- Joins a toy robot's leg to its frame. It lets the leg sweep 7° each way about an upright post and lift about a level pin.
- Datum: the post's axis, at the level of the pin.
- Post: acetal, 5.6 mm across at its foot and 5.87 mm at its top. A collar above it stands at +6.6 mm, and an 8 mm screw head below it at -6.4 mm.
- The frame wall has a 10 mm opening around the post.
- Pin: steel, 2 mm, level and crosswise, 6.7 mm out. Where it sits in this part it is knurled, 0.15 mm over its plain diameter.
- The leg's link has an eye on each side, starting 2.95 mm from the middle. Between them runs a web 2.6 mm thick, from 3.4 to 7.5 mm beyond the pin.
- The link swings 13° each way in use. When forced, it must be stopped soon after that.
- Forced load: 23 N up or down, 16 mm from the pin.
- 600,000 a year.

The body is a sleeve 8.6 mm across and 12.7 mm high, which leaves 0.3 mm between collar and screw head. Its bore tapers with the post and clears it by 0.25 mm.

A lug 5.6 mm wide fits between the link's eyes with 0.15 mm on each side. Its hole is 1.975 mm and the pin's knurl bites into it, so the steel pin stays fixed here and the link turns on it.

The lug runs on into two jaws, above and below the link's web. Their faces slope at 16°, 3° beyond the working swing, so the web meets them flat. With the web bearing at the tips, 5.8 mm from the pin, 23 N at 16 mm becomes about 63 N. On a jaw root 5.6 mm wide and 3.4 mm thick that gives about 16 MPa.

I mould it in PA6, which is tough under such knocks and slides well on acetal. The parting runs through the post's axis, and a side core forms the bore.

The model, in CadQuery:

```python
"""Hip swivel. Turns on the frame's hip post, and carries the pin of the leg's link, whose web swings between its jaws. Its origin lies level with that pin."""

import math
import cadquery as cq

LEAST_DRAFT = 0.6  # ribs, bores and long bosses
PLAY = 0.15  # a side, in running fits
GAP = 0.1  # a side, between pieces that stand still
PIN_GRIP = 0.025  # on the plain diameter, where a round pin is pressed; its knurl stands 0.15 over that and bites
LEAD = 0.3  # lead-in chamfers
PIN_D = 2
HIP_Z = 52.7
HIP_TOP = 59.3
HIP_FOOT = 46.3
HIP_POST_D = 5.6
SWIVEL_D, LIFT_OUT, LUG_W, LUG_HALF = 8.6, 6.7, 5.6, 5.5
LIFT_STOP, STOP_FROM, STOP_TO, STOP_TIP = 16, 2.9, 5.8, 1.7  # the jaws that stop a forced leg, up and down
LINK_WEB = (3.4, 7.5, 2.6)
X = cq.Vector(1, 0, 0)
Z = cq.Vector(0, 0, 1)


def tan(degrees):
    return math.tan(math.radians(degrees))


def cone(at, way, d, length, draft):
    """A round tool, d across at its start, that narrows along its way by draft (or widens, if that is negative)."""
    return cq.Workplane(obj=cq.Solid.makeCone(d / 2, d / 2 - length * tan(draft), length, cq.Vector(*at), way))


def lead_in(at, way, d):
    """The chamfer at the mouth of a bore."""
    return cone(at, way, d + 2 * LEAD, LEAD + GAP, 45)


def stop_point(reach):
    """A point on the jaw's stop face, out from the pin and up."""
    a, half = math.radians(LIFT_STOP), LINK_WEB[2] / 2
    return reach * math.cos(a) - half * math.sin(a), reach * math.sin(a) + half * math.cos(a)


up, down = HIP_TOP - PLAY - HIP_Z, HIP_Z - HIP_FOOT - PLAY
root, tip = stop_point(STOP_FROM), stop_point(STOP_TO)
jaw = [root, tip, (tip[0], tip[1] + STOP_TIP), (root[0], LUG_HALF), (1 - LIFT_OUT, LUG_HALF)]

lug = (
    cq.Workplane("YZ", origin=(-LUG_W / 2, 0, 0))
    .polyline([(-LIFT_OUT - out, s * z) for s in (1, -1) for out, z in jaw[::s]])
    .close()
    .extrude(LUG_W)
    .edges("|X")
    .fillet(0.4)
)
pin_hole = (
    cq.Workplane("YZ", origin=(-LUG_W / 2, -LIFT_OUT, 0))
    .circle((PIN_D - PIN_GRIP) / 2)
    .extrude(LUG_W)
)

swivel = (
    cq.Workplane("XY", origin=(0, 0, -down))
    .circle(SWIVEL_D / 2)
    .extrude(up + down)
    .union(lug)
    .cut(cone((0, 0, -down), Z, HIP_POST_D + 0.25, up + down, -LEAST_DRAFT))
    .cut(pin_hole)
    .cut(lead_in((0, 0, up), -Z, HIP_POST_D + 0.5))
    .cut(lead_in((LUG_W / 2, -LIFT_OUT, 0), -X, PIN_D - PIN_GRIP))
)

result = swivel
```
